- Joins a toy robot's forearm to its upper arm; the child bends the elbow by hand and it must stay put.
- Datum: the elbow's axis, with the forearm level and pointing forward.
- Upper arm: two cheeks 5.4 mm apart, a 4.3 mm pin between them. The gap is open over 240°, centred on the upper arm's downward line. Beyond that, solid walls begin 5.1 mm from the axis. Outside, the cheeks are rounded to a radius of 5.6 mm about the axis.
- Travel: the forearm starts 8° below square to the upper arm, and swings 35° straighter and 55° more bent. It must stop there.
- Forearm: two 2.2 mm pegs cross it, at 10.5 mm ahead and 12.5 mm below, and at 18.5 mm ahead and 14 mm below. Their bosses stand 2.2 mm apart. The forearm is hollow, and its top is open from under the elbow to 21 mm ahead.
- Friction comes from two O-rings on the pin, 4.5 mm bore and 1.5 mm cord.
- A 0.45 N m twist at either stop must not break it. Nor must a force of 30 N that presses the forearm toward the body, 29 mm ahead of the axis and 19 mm below it.
- 200,000 a year.

The link needs friction through its travel and firm stops at both ends. It is moulded in ABS and parted in its middle plane, so both faces can be recessed.

The eye is 5.2 mm thick with a 4.5 mm hole. A recess in each face leaves 1.25 mm for the 1.5 mm ring cord, and that squeeze gives the friction.

A collar round the eye spans 150°. In a gap of 240° that leaves the 90° of travel, and its ends are the stops. At 0.45 N m an end takes about 80 N on a face 5.2 mm wide and about 1 mm deep, or 15 MPa.

A 2.2 mm web fits between the forearm's bosses, with 2.45 mm holes for the pegs. They are 8.1 mm apart, so each takes 55 N: 11 MPa of bearing pressure. Three ribs tie collar to web. A ribbed shelf, 10.8 mm wide, runs forward above the web. It stiffens the web sideways and covers the middle of the forearm's opening. It starts 6.3 mm from the axis, 0.7 mm clear of the cheeks.

The 30 N act 28 mm beyond the collar's edge and bend the link sideways with 0.85 N m. Where the shelf and the three ribs meet the collar, they have a section modulus of 29 mm³ together. That makes 29 MPa if they share the load evenly, against about 40 MPa for ABS. But the load lies in line with the shelf and the foremost rib, and these two alone would see 58 MPa. So the sideways strength is not proven: a link machined from ABS must take the 30 N before the mould is cut.

CAD program (CadQuery, mm):

```python
"""Elbow link."""

import cadquery as cq

DRAFT = 1
PEG_D = 2.2
BARREL_R = 5.6
FOREARM_DROP = 8  # the wrist's axis points this far below square to the upper arm
FORK = 2.7  # half the gap between the elbow's cheeks
FORK_ANGLE = 120
ELBOW_PIN_D = 4.3
ELBOW_RANGE = (-35, 55)
LINK_RIBS = (-14, 10, 34)  # round the eye, from straight down toward the front
JOINT_RING = (4.5, 1.5)  # greased O-rings for friction, bore and cord
RING_ROOM = 1.25
LINK_POSTS = [(-10.5, -12.5), (-18.5, -14)]
LINK_WEB = 1.1

eye, half = BARREL_R - 0.7, FORK - 0.1
heel, toe = -FORK_ANGLE - ELBOW_RANGE[0] + FOREARM_DROP, FORK_ANGLE - ELBOW_RANGE[1] + FOREARM_DROP
top = [(-5.9, -2.1), (-21.5, -5.6)]

link = cq.Workplane("YZ").circle(eye).extrude(half, taper=DRAFT)

# its ends are the elbow's stops
stops = (
    cq.Workplane("XY")
    .polyline([(0, 3), (0, BARREL_R + 0.8), (half, BARREL_R + 0.75), (half, 3)])
    .close()
    .revolve(toe - heel, (0, 0), (1, 0))
    .rotate((0, 0, 0), (1, 0, 0), 270 - toe)
)
link = link.union(stops)

web = (
    cq.Workplane("YZ")
    .polyline([(-3, -2), *top, (-21.5, -17.2), (-9, -15.6), (3.3, -9.8), (2.6, -4)])
    .close()
    .extrude(LINK_WEB)
    .edges("|X")
    .edges(">Y")
    .fillet(0.8)
    .edges("|X")
    .edges(cq.selectors.BoxSelector((0, -22, -18), (LINK_WEB, -8, -15)))
    .fillet(2)
)
link = link.union(web)

rib = cq.Workplane("YZ").center(0, -7.5).rect(1.7, 4).extrude(half - 0.05, taper=DRAFT)
for angle in LINK_RIBS:
    link = link.union(rib.rotate((0, 0, 0), (1, 0, 0), -angle))

back = (
    cq.Workplane("YZ")
    .polyline([*top, (-21.5, -7.2), (-5.3, -3.6)])
    .close()
    .extrude(5.4, taper=DRAFT)
)
link = link.union(back)

# ribs across its back
for y in (-10, -13.5):
    link = link.union(
        cq.Workplane("YZ")
        .center(y, -2.1 + 3.5 * (y + 5.9) / 15.6)
        .rect(1.2, 1.4)
        .extrude(5.2, taper=DRAFT)
    )

pin_hole = cq.Workplane("YZ", origin=(-1, 0, 0)).circle((ELBOW_PIN_D + 0.2) / 2).extrude(5)
ring_seat = (
    cq.Workplane("YZ", origin=(FORK - RING_ROOM, 0, 0))
    .circle((JOINT_RING[0] + 2 * JOINT_RING[1] + 0.3) / 2)
    .extrude(4 - (FORK - RING_ROOM))
)
post_holes = (
    cq.Workplane("YZ", origin=(-1, 0, 0))
    .pushPoints(LINK_POSTS)
    .circle((PEG_D + 0.25) / 2)
    .extrude(5)
)
link = link.cut(pin_hole).cut(ring_seat).cut(post_holes)

result = link.mirror("YZ", union=True)
```
